Batteries on top of a flying camera need a rain cover that comes off quickly when packs are changed, ten covers a year. It stands on the rim of a round bowl 285 mm across, over an upright lip 280.2 mm across and 10.5 mm high, which holds four M4 threaded inserts a quarter turn apart, 5.5 mm above the rim. Everything inside stays within 268 mm diameter and 67 mm height above that rim; the cover meets sun, showers and handling, but carries no other load.

A mould cannot pay at ten a year, and a milled shell would waste a large block, so the cover is printed in grey PA12, which takes up little water.

Its outside matches the bowl at 285 mm. With a 2 mm wall the inside is 281 mm. Kept down to the rim, that would leave 0.4 mm all round the lip, or 0.8 mm across, which is too tight for a printed fit of this size: sintered PA12 commonly holds ±0.3%, here ±0.84 mm across, and the bowl is printed too, so the two could overlap by 0.9 mm. The lowest 11 mm of the inside, just higher than the lip, is therefore opened to 282 mm; that leaves a 1.5 mm wall there, 0.9 mm all round the lip, and 0.1 mm of play across at the worst. The lip keeps running water out.

The side is 70 mm high. Less the wall, that leaves at least 1 mm above the packs. The top rises a further 6 mm to the middle, so that rain runs off and the thin disc is stiffer. The outer edge is rounded by 8 mm, and the inside of that curve begins just beyond the space the contents need.

Four 4.5 mm holes in the side take M4 screws. They are reached from outside, and no hole faces the sky.

CAD program (CadQuery, mm):

```python
"""Pod cover."""

import math
import cadquery as cq

CLEAR = {2: 2.4, 2.5: 2.9, 3: 3.4, 4: 4.5, 5: 5.5}
SKIN = 2  # wall of the printed covers
POD_D = 285
POD_H = 70
POD_DOME = 6
POD_EDGE = 8
POD_FOOT = (282, 11)  # the inside round the bowl's lip: diameter, height; room for both prints' tolerances


def dome(wall):
    """The solid domed body, set in from the outside by wall."""
    r, h = POD_D / 2 - wall, POD_H - wall
    top = h + POD_DOME
    crown = (r**2 + POD_DOME**2) / (2 * POD_DOME)  # radius of the domed top
    half = math.asin(r / crown) / 2
    middle = (crown * math.sin(half), top - crown * (1 - math.cos(half)))
    section = (
        cq.Sketch()
        .segment((0, top), (0, 0))
        .segment((0, 0), (r, 0))
        .segment((r, 0), (r, h))
        .arc((r, h), middle, (0, top))
        .assemble()
        .vertices(">(1, 1, 0)")
        .fillet(POD_EDGE - wall)
        .reset()
    )
    return cq.Workplane("XZ").placeSketch(section).revolve(360, (0, 0, 0), (0, 1, 0))


part = dome(0).cut(dome(SKIN))
part = part.cut(cq.Workplane("XY").circle(POD_FOOT[0] / 2).extrude(POD_FOOT[1]))

# screw holes, each pair drilled straight across
for plane in ("XZ", "YZ"):
    part = part.cut(
        cq.Workplane(plane, origin=(0, 0, 5.5)).circle(CLEAR[4] / 2).extrude(POD_D, both=True)
    )

result = part
```
